This part bends and straightens a finger's knuckle in an air-driven exercise glove, from the back of the hand. Measure along its axis from the front face of the air inlet, which has a socket of 9.5 mm bore, 6 mm deep. Collars of 12.6 mm bore and 7 mm length hold the part at 24.4 and 48.8 mm, and the next actuator's 11 mm spigot enters its far end by 6.5 mm. The cloth lies 12 mm under the axis, and the wearer's joint 23 mm under it and 29 mm ahead of the inlet. At rest the stretch between the two collars curls by 38°. The free length before each collar changes from 8.4 mm with the finger straight, through 16.4 mm at rest, to 23.6 mm in the little finger's fist. Pressure runs from −54 to +110 kPa. A year's need is 120,000.

The free length must halve and also grow by nearly half, and the part must hold air both ways. A bellows does that. Soft PVC can be blown hollow in one piece and solvent-welded to its neighbours.

Each free length gets four folds at 4.1 mm pitch. They run from 2.1 to 5.9 mm and touch only at 1.6. Crests of 18 mm leave 3 mm to the cloth; roots are 11 mm. The effective area is π × 6.98² = 153 mm², so 100 kPa pushes with 15.3 N. That is 0.35 N·m at 23 mm, before the folds' spring and the cloth take their share.

The fold wall is 0.55 mm, to keep that spring low. The second run is blown at its 38° curl, so at rest the folds are not strained.

The rear end is a plain 9.4 mm spigot for the inlet. Both necks are 12.6 mm, to fill the collars. The last one is open, with an 11.1 mm bore: 0.1 mm of play for the solvent bond.

CAD program (CadQuery, mm):

```python
"""Knuckle bellows."""

from itertools import pairwise
from math import atan2, degrees, radians
import cadquery as cq

CREST, ROOT, FOLD, FOLDS = 18, 11, 4.1, 4  # bellows: over the folds, at their roots, their pitch, and how many make a run
CREST_LAND, ROOT_LAND = 1.6, 0.5
SKIN = 0.55  # the folds' wall
COLLAR, NECK_D = 8, 12.6  # neck between two runs of folds
NECK = COLLAR / 2
BOND = 0.1  # play of a solvent bond
INLET_D, INLET_SEAT = 9.4, 6
CURLS = (0, 38)


def pos(y=0, z=0):
    return cq.Location((0, y, z))


def turn(angle):
    return cq.Location((0, 0, 0), (1, 0, 0), angle)


def xyz(frame, y=0, z=0):
    """A point of a frame."""
    return cq.Vector((frame * pos(y, z)).toTuple()[0])


def along(length, curl):
    """The frame at the end of a stretch along +y that curls toward -z."""
    if not curl:
        return pos(length)
    radius = length / radians(curl)
    return pos(0, -radius) * turn(-curl) * pos(0, radius)


def own_necks():
    """The frames of the necks on both sides of each run of folds, where the bellows' chord lies along y."""
    frames = [pos()]
    for curl in CURLS:
        frames.append(frames[-1] * pos(NECK) * along(FOLDS * FOLD, curl) * pos(NECK))
    end = xyz(frames[-1])
    return [turn(-degrees(atan2(end.z, end.y))) * frame for frame in frames]


def bellows_rings(beyond=0):
    """The corners of a bellows' section: place, diameter and wall; its open ends may run on.
    It starts with a spigot, which the mould sizes, and ends in a socket, which the blow pin sizes."""
    frames, socket_wall = own_necks(), (NECK_D - ROOT - BOND) / 2
    step = NECK - 0.6  # where a neck has its full diameter

    def ring(place, y, d):
        return place * pos(y), d, socket_wall if d == NECK_D else SKIN

    rings = [ring(frames[0], -INLET_SEAT - beyond, INLET_D)]
    for frame, following, curl in zip(frames, frames[1:], CURLS):
        root = frame * pos(NECK)
        if rings[1:]:
            rings += [ring(frame, step, NECK_D), ring(root, -ROOT_LAND / 2, ROOT)]
        for _ in range(FOLDS):
            crest = root * along(FOLD / 2, curl / FOLDS / 2)
            ahead = root * along(FOLD, curl / FOLDS)
            rings += [
                ring(root, ROOT_LAND / 2, ROOT if rings[1:] else INLET_D),
                ring(crest, -CREST_LAND / 2, CREST),
                ring(crest, CREST_LAND / 2, CREST),
                ring(ahead, -ROOT_LAND / 2, ROOT),
            ]
            root = ahead
        rings += [ring(following, ROOT_LAND / 2 - NECK, ROOT), ring(following, -step, NECK_D)]
    return rings + [ring(frames[-1], NECK + beyond, NECK_D)]


def outer_corners(rings, side):
    """The section's corners on the outside of the curl (1) or on its inside (-1)."""
    return [xyz(place, z=side * d / 2) for place, d, _ in rings]


def inner_corners(rings, side):
    """The corners of the room in a bellows: each lies where the two faces' walls meet."""
    corners = outer_corners(rings, side)
    inward = [(b - a).normalized().cross(cq.Vector(side, 0, 0)) for a, b in pairwise(corners)]
    return [
        corner + (a + b) * (wall / (1 + a.dot(b)))
        for corner, (a, b), (*_, wall) in zip(corners, pairwise([inward[0], *inward, inward[-1]]), rings)
    ]


def skin(tops, lows):
    """A solid ruled from ring to ring."""
    edges = [
        cq.Edge.makeCircle((top - low).Length / 2, (top + low) * 0.5, (top - low).cross(cq.Vector(1, 0, 0)))
        for top, low in zip(tops, lows)
    ]
    ends = [cq.Face.makeFromWires(cq.Wire.assembleEdges([edge])) for edge in (edges[0], edges[-1])]
    sides = [cq.Face.makeRuledSurface(a, b) for a, b in pairwise(edges)]
    return cq.Solid.makeSolid(cq.Shell.makeShell([ends[0], *sides, ends[1]]))


def make_bellows():
    rings, room = bellows_rings(), bellows_rings(beyond=1)
    body = cq.Workplane(obj=skin(outer_corners(rings, 1), outer_corners(rings, -1)))
    return body.cut(cq.Workplane(obj=skin(inner_corners(room, 1), inner_corners(room, -1))))


result = make_bellows()
```
